A horn turns a servo's 0.78 N m into the pull of a 1.4 mm wire rod, hooked in about 7.5 mm from the axis: 104 N when the linkage jams. It goes by hand on a steel spline with 25 teeth, 5.9 mm across the tips and 5.1 mm across the roots, which reaches 3.4 mm up from the horn's underside, and an M3 pan-head screw (head 5.6 mm across) holds it down. The case lies 0.3 mm below; the horn works outdoors, and 100,000 are wanted a year.

Acetal slides well on a wire rod and moulds cleanly round a splined core. Sunlight makes plain acetal chalk and crack, so the horn needs a black grade, stabilised against UV with carbon black. The socket is 0.03 mm tighter than the shaft, so the horn stays on before its screw is in. At stall the spline's flanks see about 15 MPa.

The disc is 21 mm across and 1.9 mm thick. In its hole, the 1.4 mm wire presses with 104 / (1.4 x 1.9) = 39 MPa, which acetal stands. Four rows of three holes put the rod 7.5 or 8.3 mm out, on any side.

The hub is 9.6 mm across, which leaves 1.85 mm round the spline. A 0.8 mm floor lies between the shaft's end and the screw head, so the screw clamps plastic against steel. A ring surrounds the head. The groove outside it takes 1.1 mm off the thickest section, and eight thin ribs tie ring and disc together. The rim has one shallow notch.

The model, in CadQuery:

```python
"""Horn."""

from math import acos, cos, pi, radians, sin, tan
import cadquery as cq

EDGE_R = 0.25
HORN_D, HORN_T, HORN_TOP_Z = 21.0, 1.9, 47.3
HORN_ROW_R, HORN_HOLE_PITCH, HORN_HOLE_D = 7.5, 3.55, 1.5
RING_D, RING_BORE, RING_H = 7.5, 6.0, 0.5
GROOVE_D, GROOVE_DEPTH, HORN_RIBS, HORN_RIB_T = 9.3, 1.1, 8, 0.45
NOTCH_ANGLE, NOTCH_R, NOTCH_DEPTH = -62, 6.0, 0.45
HUB_D, HUB_Z, HUB_FILLET, HORN_FLOOR = 9.6, 41.8, 1.2, 0.8

# 25T servo spline, 5.9 across
SPLINE_MODULE, SPLINE_TEETH, SPLINE_SHIFT, SPLINE_PRESSURE_ANGLE = 0.22, 25, -0.1, 30
SPLINE_TIP_D = SPLINE_MODULE * (SPLINE_TEETH + 2 + 2 * SPLINE_SHIFT)
SPLINE_ROOT_D = 5.1
BREAK, LEAD_IN = 0.1, 0.3
SHAFT_TOP_Z = 45.2
HORN_SCREW_D = 3
SPLINE_GRIP = 0.03  # the horn is pushed on and stays


def polar(r, angle):
    return r * cos(angle), r * sin(angle)


def flank(low_d, high_d, steps, backlash):
    """(radius, half angle) along an involute flank; inside the base circle it runs radially."""
    alpha = radians(SPLINE_PRESSURE_ANGLE)
    pitch_d = SPLINE_MODULE * SPLINE_TEETH
    base_d = pitch_d * cos(alpha)
    thick = SPLINE_MODULE * (pi / 2 + 2 * SPLINE_SHIFT * tan(alpha)) - backlash
    points = []
    for k in range(steps + 1):
        d = low_d + (high_d - low_d) * k / steps
        angle = acos(min(base_d / d, 1))
        points.append((d / 2, thick / pitch_d + tan(alpha) - alpha - tan(angle) + angle))
    return points


def spline_outline(minor_d, tight=0.0):
    """Corners of the 25T servo spline above a diameter, so much smaller on tips and flanks."""
    side = flank(minor_d, SPLINE_TIP_D - tight, 2, tight)
    tooth = [(r, -a) for r, a in side] + [(side[-1][0], 0)] + side[::-1]
    return [polar(r, 2 * pi * k / SPLINE_TEETH + a) for k in range(SPLINE_TEETH) for r, a in tooth]


def rings_within(d, z):
    """Selects the edges at a height that lie inside a diameter."""
    return cq.selectors.BoxSelector((-d / 2, -d / 2, z - 0.01), (d / 2, d / 2, z + 0.01), boundingbox=True)


HORN_H, SOCKET_DEPTH = HORN_TOP_Z - HUB_Z, SHAFT_TOP_Z - HUB_Z

under, seat = HORN_H - HORN_T, SOCKET_DEPTH + HORN_FLOOR
floor, ring_top = HORN_H - GROOVE_DEPTH, HORN_H + RING_H
clear_d = HORN_SCREW_D + 0.2

# Half section through (diameter, z) corners
outline = [
    (0, 0), (HUB_D - LEAD_IN, 0), (HUB_D, under), (HORN_D, under), (HORN_D - BREAK, HORN_H), (GROOVE_D, HORN_H), (GROOVE_D - BREAK, floor),
    (RING_D + BREAK, floor), (RING_D, ring_top), (RING_BORE, ring_top), (RING_BORE - 2 * BREAK, seat), (0, seat),
]
horn = (
    cq.Workplane("XZ")
    .polyline([(d / 2, z) for d, z in outline])
    .close()
    .revolve(360, (0, 0, 0), (0, 1, 0))
)
horn = horn.edges("%CIRCLE").edges(rings_within(HUB_D + 0.2, under)).fillet(HUB_FILLET)
horn = horn.edges("%CIRCLE").edges(rings_within(GROOVE_D + 0.2, floor)).fillet(EDGE_R)

# Ribs that slope from the ring down to the disc
rib = (
    cq.Workplane("XZ", origin=(0, HORN_RIB_T / 2, 0))
    .polyline([(RING_D / 2 - BREAK, floor), (GROOVE_D / 2, floor), (GROOVE_D / 2, HORN_H), (RING_D / 2 - BREAK, ring_top)])
    .close()
    .extrude(HORN_RIB_T)
)
ribs = cq.Workplane("XY").polarArray(0, 0, 360, HORN_RIBS).eachpoint(lambda loc: rib.val().moved(loc))
horn = horn.union(ribs)

# Four rows of three linkage holes, and the notch in the rim
holes = (
    cq.Workplane("XY", origin=(0, 0, under))
    .rarray(2 * HORN_ROW_R, HORN_HOLE_PITCH, 2, 3)
    .circle(HORN_HOLE_D / 2)
    .extrude(HORN_T)
)
more_holes = (
    cq.Workplane("XY", origin=(0, 0, under))
    .rarray(HORN_HOLE_PITCH, 2 * HORN_ROW_R, 3, 2)
    .circle(HORN_HOLE_D / 2)
    .extrude(HORN_T)
)
notch = (
    cq.Workplane("XY", origin=(0, 0, under))
    .pushPoints([polar(HORN_D / 2 - NOTCH_DEPTH + NOTCH_R, radians(NOTCH_ANGLE))])
    .circle(NOTCH_R)
    .extrude(HORN_T)
)
horn = horn.cut(holes).cut(more_holes).cut(notch)

# Socket for the 25T servo spline, and the screw's hole
socket = (
    cq.Workplane("XY")
    .polyline(spline_outline(SPLINE_ROOT_D + 2 * BREAK, SPLINE_GRIP))
    .close()
    .extrude(SOCKET_DEPTH)
)
lead_in = cq.Solid.makeCone((SPLINE_TIP_D + LEAD_IN) / 2, (SPLINE_TIP_D - 3 * LEAD_IN) / 2, 2 * LEAD_IN)
screw_hole = cq.Workplane("XY", origin=(0, 0, SOCKET_DEPTH)).circle(clear_d / 2).extrude(HORN_FLOOR)
horn = horn.cut(socket).cut(cq.Workplane(obj=lead_in)).cut(screw_hole)

result = horn
```
